In a robot's slewing drive, a motor beside the axis turns the reducer's hollow centre shaft through one pair of spur gears. This is the large gear.

Datum: its seat on the shaft's hub, z away from the hub.

- Hub: 149.88 mm spigot, flange 196 mm across, eight M8 threads on a 174 mm circle.
- Pinion: module 3, 23 teeth, 20°, not shifted, 195 mm from the axis. Its teeth run from z = -2 to z = 32.
- Room above the seat: 43 mm, screw heads included.
- The motor gives 150 Nm at peak and 3,500 rpm.
- Tooth play must stay small, since it shows at the arm's end: 0.06 mm off each gear.
- Runs in gear oil.
- 400 a year; the shop can't grind tooth flanks.

The centre distance fixes the teeth: 195 - 34.5 = 160.5 mm of pitch radius, so 107 teeth of module 3. The face is 30 mm wide and lies 2 mm inside the pinion's teeth at either end, so a small error in height costs no contact.

At peak the teeth pass 150 / 0.0345 = 4.3 kN. The blank is tempered 42CrMo4, turned from a ring and finish-hobbed. Only the teeth's skin is hardened, by induction. Hardening the whole wheel would warp flanks that can't be ground afterwards. The bore is ground to 150 mm, true to the teeth. On the spigot that leaves 0.12 mm of play: the wheel can sit 0.06 mm off centre, which changes the tooth play by 2 x 0.06 x tan 20° = 0.04 mm either way. So the wheel is centred with a dial gauge on the bore, to 0.02 mm of runout, before its screws are tightened.

Eight plain holes take the M8 screws, whose heads stand on the face: 30 + 8 = 38 mm, within the 43. They are of grade 12.9. At 30 kN each they hold 8 x 30 x 0.087 x 0.15 = 3.1 kNm by friction, against 0.7 at the wheel.

The model, in build123d:

```python
"""Column wheel."""

import functools
import math
from collections import namedtuple
from build123d import *

CLEARANCE = {3: 3.4, 4: 4.5, 5: 5.5, 6: 6.6, 8: 9, 10: 11, 12: 13.5, 16: 17.5, 20: 22, 24: 25}
HEAD = {3: (5.5, 2.5), 4: (7, 3), 5: (8.5, 4), 6: (10, 5), 8: (13, 6), 10: (16, 8), 12: (18, 10), 16: (24, 14), 20: (30, 17)}  # ISO 4762: head, key
LEAD_IN = 1
GROOVE_DEPTH = 2.35
GROOVE_WIDTH = 4
Drilling = namedtuple("Drilling", "at d depth tap tap_depth", defaults=(0, 0))  # runs down the z of its place
PAD_CORNER = 11


def z(height):
    return Pos(0, 0, height)


def turn(angle):
    return Rot(0, 0, angle)


def polar(r, angle):
    return r * math.cos(math.radians(angle)), r * math.sin(math.radians(angle))


def ring_of(count, r, start=0):
    return [turn(start + k * 360 / count) * Pos(r, 0) for k in range(count)]


def on(frame, places, then=Pos()):
    return [frame * place * then for place in places]


def plain(places, d, depth, over=0):
    return [Drilling(p * z(over), d, depth + over) for p in places]


def counterbored(places, m, depth, through_all):
    """The counterbores and the clearance holes of screws whose heads bear at these places."""
    return plain(places, HEAD[m][0] + 2, 0, depth), plain(places, CLEARANCE[m], through_all)


Reducer = namedtuple("Reducer", "length case_length flange_from flange_to flange_r body_r bore_r carrier_r crank_r sun_r hollow_r pins "
                                "case_circle case_count case_m out_circle out_count out_step out_m out_depth sunk inner_circle", defaults=(0,))
R1 = Reducer(185, 160, 40, 95, 285, 240, 220, 200, 135, 75, 65, 52, 262, 24, 16, 175, 6, 11, 16, 32, 0)
Stage = namedtuple("Stage", "module pinion wheel width hub_d teeth_from teeth_to flange_r flange_t circle count m sunk")
G1 = Stage(3, 23, 107, 30, 58, 46, 80, 98, 12, 87, 8, 8, 0)
BACKLASH = 0.06
Turned = namedtuple("Turned", "outside bore grooves", defaults=((), ()))


def shaft_step(r, start, end, first=0.5, last=0.5):
    return [*[(r - first, start)] * bool(first), (r, start + first), (r, end - last), *[(r - last, end)] * bool(last)]


def bore_step(r, start, end, first=0.5, last=0.5):
    return [*[(r + first, start)] * bool(first), (r, start + first), (r, end - last), *[(r + last, end)] * bool(last)]


def wheel_blank(stage, reducer):
    return Turned(shaft_step(stage.module * (stage.wheel + 2) / 2, 0, stage.width, 0, 0), bore_step(reducer.sun_r, 0, stage.width))


def outline(corners):
    """A sketch through (x, y) corners; a third number rounds that corner."""
    turning = sum(a[0] * b[1] - b[0] * a[1] for a, b in zip(corners, [*corners[1:], corners[0]]))
    with BuildSketch() as sketch:
        Polygon(*[corner[:2] for corner in corners[::1 if turning > 0 else -1]], align=None)
        for x, y, *radius in corners:
            if radius:
                fillet(sketch.vertices().sort_by_distance((x, y, 0))[0], radius[0])
    return sketch.sketch


def spun(corners):
    """A solid of revolution about z through (radius, z) corners."""
    with BuildPart() as solid:
        revolve(Plane.XZ * outline(corners), Axis.Z)
    return solid.part


def prism(sketch, start, end, taper=0):
    with BuildPart() as solid:
        extrude(z(start) * sketch, end - start, taper=taper)
    return solid.part


def slab(length, width, height, corner=PAD_CORNER):
    return prism(outline([(x * length / 2, y * width / 2, corner) for x, y in ((-1, -1), (1, -1), (1, 1), (-1, 1))]), 0, height)


def rod(r, start, end):
    return z(min(start, end)) * Solid.make_cylinder(r, abs(end - start))


def sleeve(inner, outer, start, end):
    return spun([(inner, start), (outer, start), (outer, end), (inner, end)])


def machine(seats=(), pads=(), holes=(), flats=()):
    """Cuts seats, pads, holes and flats out of the part that is being built."""
    cuts = [flat.at * Pos(10, 0) * slab(20, flat.span + 20, 150, 9.9) for flat in flats]
    for seat in seats:
        r, inner, slope = seat.d / 2, seat.island / 2, math.tan(math.radians(seat.lead))
        mouth = [(r, seat.height - LEAD_IN / slope), (r + LEAD_IN + 0.5 * slope, seat.height + 0.5), (inner, seat.height + 0.5)] if seat.fit else [(r, seat.height), (inner, seat.height)]
        cuts.append(seat.at * spun([(inner, 0), (r, 0), *mouth]))
    cuts += [pad.at * slab(*pad[1:]) for pad in pads]
    for cut in cuts:
        add(cut, mode=Mode.SUBTRACT, clean=False)
    if holes:
        add([hole.at * drilled(*hole[1:]) for hole in holes], mode=Mode.SUBTRACT)


@functools.cache
def drilled(d, depth, tap, tap_depth):
    mouth = [(tap / 2, 1), (tap / 2, -tap_depth), (d / 2, -tap_depth)] if tap else [(d / 2, 1)]
    return spun([(0, 1), *mouth, (d / 2, -depth), (0, -depth)])


def lathe(piece):
    """Revolves a turned piece into the part that is being built."""
    bore = piece.bore or [(0, piece.outside[0][1]), (0, piece.outside[-1][1])]
    revolve(Plane.XZ * outline([*piece.outside, *bore[::-1]]), Axis.Z)
    for groove in piece.grooves:
        add(ring_groove(*groove), mode=Mode.SUBTRACT)


def ring_groove(r, middle, way, width=GROOVE_WIDTH, depth=GROOVE_DEPTH):
    return sleeve(*sorted((r - way, r + way * depth)), middle - width / 2, middle + width / 2)


def teeth(module, count):
    """A sketch of involute teeth, 20 degrees, one tooth on +x."""
    pitch_r = module * count / 2
    base_r, tip_r, root_r = pitch_r * math.cos(math.radians(20)), pitch_r + module, pitch_r - 1.25 * module

    def half_angle(r):
        unrolled = [math.tan(a) - a for a in (math.radians(20), math.acos(min(base_r / r, 1)))]
        return math.degrees((math.pi * module / 2 - BACKLASH) / (2 * pitch_r) + unrolled[0] - unrolled[1])
    low = max(base_r, root_r)
    flank = [low + (tip_r - low) * share for share in (0, 0.1, 0.3, 0.6, 1)]
    edges = []
    for k in range(count):
        middle = k * 360 / count
        for side in (-1, 1):
            edges.append(Edge.make_spline([Vector(polar(r, middle + side * half_angle(r))) for r in flank]))
            if root_r < low:
                edges.append(Edge.make_line(*(polar(r, middle + side * half_angle(low)) for r in (root_r, low))))
        edges.append(Edge.make_three_point_arc(*(polar(tip_r, middle + side * half_angle(tip_r)) for side in (-1, 0, 1))))
        edges.append(Edge.make_three_point_arc(*(polar(root_r, middle + a) for a in (half_angle(low), 180 / count, 360 / count - half_angle(low)))))
    return Face(Wire(edges))


def cut_teeth(module, count, start, end):
    add(rod(module * count, start, end) - prism(teeth(module, count), start - 1, end + 1), mode=Mode.SUBTRACT)


def wheel_screws(stage):
    return on(z(stage.width - stage.sunk), ring_of(stage.count, stage.circle))


def wheel_holes(stage):
    counterbores, holes = counterbored(wheel_screws(stage), stage.m, stage.sunk, stage.width - stage.sunk + 1)
    return counterbores * bool(stage.sunk), holes


stage = G1
reducer = R1

with BuildPart() as gear:
    lathe(wheel_blank(stage, reducer))
    machine(holes=sum(wheel_holes(stage), []))
    cut_teeth(stage.module, stage.wheel, -1, stage.width + 1)

result = gear.part
```
